- The face to which users bolt grippers on a 35 kg robot.
- Tool side: ISO 9409-1-50-7-M6. That is 63 mm across, seven M6 threads and one 6 mm dowel hole at 45° steps on a 50 mm circle, and a centring recess of 31.5 mm, 6.5 mm deep.
- Robot side: a reducer's flat face with a 20 mm bore and eight M5 threads, 9 mm deep, on a 50 mm circle, turned 22.5° from the tool's holes. A 6 mm pin stands 4 mm out, in line with the dowel hole. An O-ring of 24 x 1.5 mm, in a groove round the bore, seals against the flange.
- A fixed ring of 64 mm bore surrounds that face and stands 5 mm ahead of it, and its screw heads 8 mm. Tools must clear both.
- Peak torque: 127 Nm about the axis, 333 Nm across it (with the wrist bent 90°: 281 Nm from the forearm's roll and, at right angles to it, 178 Nm from the wrist's bending).
- Tools are changed often; coolant splashes.
- 400 a year.

Repeated tool changes wear threads and the centring edge, so the flange is steel: C45, turned from bar and nickel-plated against coolant.

It is 11 mm thick. That leaves 4.5 mm under the recess, gives the M6 screws 11 mm of thread, and lifts the tool face 6 mm clear of the fixed ring and 3 mm clear of its screw heads. The 63 mm rim turns inside that ring with 0.5 mm all round. A spigot, 20 mm across and 3 mm long, centres it in the reducer.

Tool holes and fixing holes share the 50 mm circle and alternate. The M5 heads sink into 9 mm counterbores, 5.5 mm deep, which leaves 2.3 mm of steel beside each M6 thread.

Eight M5 screws of class 12.9 at about 10 kN, with a friction of 0.12, hold 9.6 kN at 25 mm radius, or 240 Nm against 127. Across the axis, 333 Nm pulls at one screw with at most 2 x 333 / (8 x 0.025) = 3.3 kN, well under its 10 kN. The dowel hole is reamed right through: the reducer's pin takes 4 mm, and 7 mm stays for the tool's. The M6 threads are open to the reducer's face: a tool screw that reaches in more than 11 mm stands on it and leaves the tool loose, so the robot's manual must limit the reach to 10 mm.

The part in build123d (millimetres):

```python
"""Tool flange. z runs along its axis toward the tool, from the wrist centre: the reducer's face lies at 103, and the tool face at 114."""

import math
from typing import NamedTuple
from build123d import *

FLANGE_X = 114  # wrist centre to the tool face
STOCK = 3  # a seat's cut begins 1 mm more than this above its face
PLAY = 0.04  # of a pilot in its bore, on the diameter
LEAD_IN = 0.5
RING_LEAD_IN, RING_LEAD_ANGLE = 0.8, 20  # of a bore that an O-ring slides into: its length in cords, and its angle
O_RINGS = {  # free bore, cord; each groove is 0.8 cords deep, and one in a pilot stretches its ring by 2 to 3%
    "J1 O-ring": (215, 2.5), "J2 O-ring": (182, 2.5), "J3 O-ring": (133, 2.5), "J4 O-ring": (104, 2), "J6 O-ring": (24, 1.5), "Motor O-ring 130": (104, 2), "Motor O-ring 110": (90, 2),
    "Tube O-ring": (60, 2.5), "Trunnion O-ring": (31, 1.5), "Wrist O-ring": (76, 1.5), "Deck O-ring": (110, 2.5), "Root O-ring": (112, 2), "J5 case O-ring": (62, 1.5), "J5 output O-ring": (90, 1.5),
    "J2 carrier O-ring": (66, 2), "J3 carrier O-ring": (42, 2),
}


def ring(pcd, count, start=0.0):
    """Spots on a bolt circle."""
    return [polar(pcd / 2, start + k * 360 / count) for k in range(count)]


def polar(r, angle):
    return r * math.cos(math.radians(angle)), r * math.sin(math.radians(angle))


J6_OUT_X = 103
TOOL_D, TOOL_PCD, TOOL_RECESS, TOOL_RECESS_H, TOOL_SPIGOT, TOOL_SPIGOT_H = 63, 50, 31.5, 6.5, 20, 3  # ISO 9409-1-50-7-M6
PITCH = {3: 0.5, 4: 0.7, 5: 0.8, 6: 1, 8: 1.25, 10: 1.5, 12: 1.75}
TAP_DRILL = {3: 2.5, 4: 3.3, 5: 4.2, 6: 5, 8: 6.8, 10: 8.5, 12: 10.2}
CLEAR = {3: 3.4, 4: 4.5, 5: 5.5, 6: 6.6, 8: 9, 10: 11, 12: 13.5}
CUT = Mode.SUBTRACT
WAYS = {"+X": (1, 0, 0), "-X": (-1, 0, 0), "+Y": (0, 1, 0), "-Y": (0, -1, 0), "+Z": (0, 0, 1), "-Z": (0, 0, -1)}


def facing(way, x=0.0, y=0.0, z=0.0):
    """The plane through a point that looks that way."""
    return Plane((x, y, z), x_dir=(0, 1, 0) if "X" in way else (1, 0, 0), z_dir=WAYS[way])


def turned(outline, at=Plane.XY, mode=Mode.ADD, rounds=()):
    """Revolves an outline of (diameter, z) about a plane's normal. rounds: (diameter, z, radius) of its fillets."""
    with BuildSketch(Plane(at.origin, x_dir=at.x_dir, z_dir=-at.y_dir)) as half:
        Polygon(*[(d / 2, z) for d, z in outline], align=None)
        for d, z, r in rounds:
            fillet(half.vertices().sort_by_distance((d / 2, z, 0))[0], r)
    revolve(half.sketch, Axis(at.origin, at.z_dir), mode=mode)


class Holes(NamedTuple):
    """A pattern of holes that go into the plane `at`."""
    name: str
    kind: str  # tap, drill or ream
    at: Plane
    spots: list
    d: float
    depth: float  # of the thread, or of the full diameter
    through: bool = False
    seat: tuple = ()  # diameter and height of a counterbore or spot face above the plane
    fine: float = 0  # pitch, if it isn't the coarse one
    tip: float = 140  # angle of the drill's point

    @property
    def pitch(self):
        return self.fine or PITCH[self.d]

    @property
    def core(self):
        """The drill's diameter."""
        return {"tap": self.d - self.fine if self.fine else TAP_DRILL.get(self.d), "ream": round(self.d - 0.2, 1)}.get(self.kind, self.d)

    @property
    def drilled(self):
        """The depth of the drill's full diameter."""
        return self.depth + (0 if self.through or self.kind == "drill" else 3 * self.pitch if self.kind == "tap" else 1)

    @property
    def point(self):
        return self.core / 2 / math.tan(math.radians(self.tip / 2))


def drill(*patterns):
    """Cuts patterns of holes; threads stand at their major diameter."""
    for h in patterns:
        top = [(0, h.seat[1]), (h.seat[0], h.seat[1]), (h.seat[0], 0), (h.d, 0)] if h.seat else [(0, 1), (h.d, 1)]
        end = [(h.core, -h.depth), (h.core, -h.drilled)] if h.drilled > h.depth else []
        with BuildPart(mode=Mode.PRIVATE) as tool:
            turned([*top, (h.d, -h.depth - 0.5), (0, -h.depth - 0.5)] if h.through else [*top, (h.d, -h.depth), *end, (0, -h.drilled - h.point)])
        with Locations(h.at), Locations(*h.spots):
            add(tool.part, mode=CUT)


def lead_in(o_ring=None):
    """Width and length of a bore's chamfer: a slim cone where an O-ring slides in."""
    if not o_ring:
        return LEAD_IN, LEAD_IN
    length = RING_LEAD_IN * O_RINGS[o_ring][1]
    return length * math.tan(math.radians(RING_LEAD_ANGLE)), length


def seat(d, depth, at, o_ring=None):
    """A bored seat with its lead-in."""
    (width, length), above = lead_in(o_ring), STOCK + 1
    turned([(0, above), (d + 2 * width, above), (d + 2 * width, 0), (d, -length), (d, -depth), (0, -depth)], at, CUT)


C = LEAD_IN
TOOL_FACE = facing("+Z", z=FLANGE_X)
TOOL_T = FLANGE_X - J6_OUT_X
TOOL_HOLES = [
    Holes("screws to the reducer", "drill", TOOL_FACE.offset(-5.5), ring(TOOL_PCD, 8, 22.5), CLEAR[5], TOOL_T - 5.5, True, (9, 6)),
    Holes("tool screws", "tap", TOOL_FACE, ring(TOOL_PCD, 8, 90)[1:], 6, TOOL_T, True),
    Holes("tool dowel", "ream", TOOL_FACE, ring(TOOL_PCD, 8, 90)[:1], 6, TOOL_T, True),  # its far end takes the reducer's dowel
]

spigot, foot = TOOL_SPIGOT - PLAY, J6_OUT_X - TOOL_SPIGOT_H
with BuildPart() as flange:
    turned([(0, foot), (spigot - 2 * C, foot), (spigot, foot + C), (spigot, J6_OUT_X), (TOOL_D - 2 * C, J6_OUT_X), (TOOL_D, J6_OUT_X + C), (TOOL_D, FLANGE_X - C), (TOOL_D - 2 * C, FLANGE_X), (0, FLANGE_X)])
    seat(TOOL_RECESS, TOOL_RECESS_H, TOOL_FACE)
    drill(*TOOL_HOLES)

result = flange.part
```
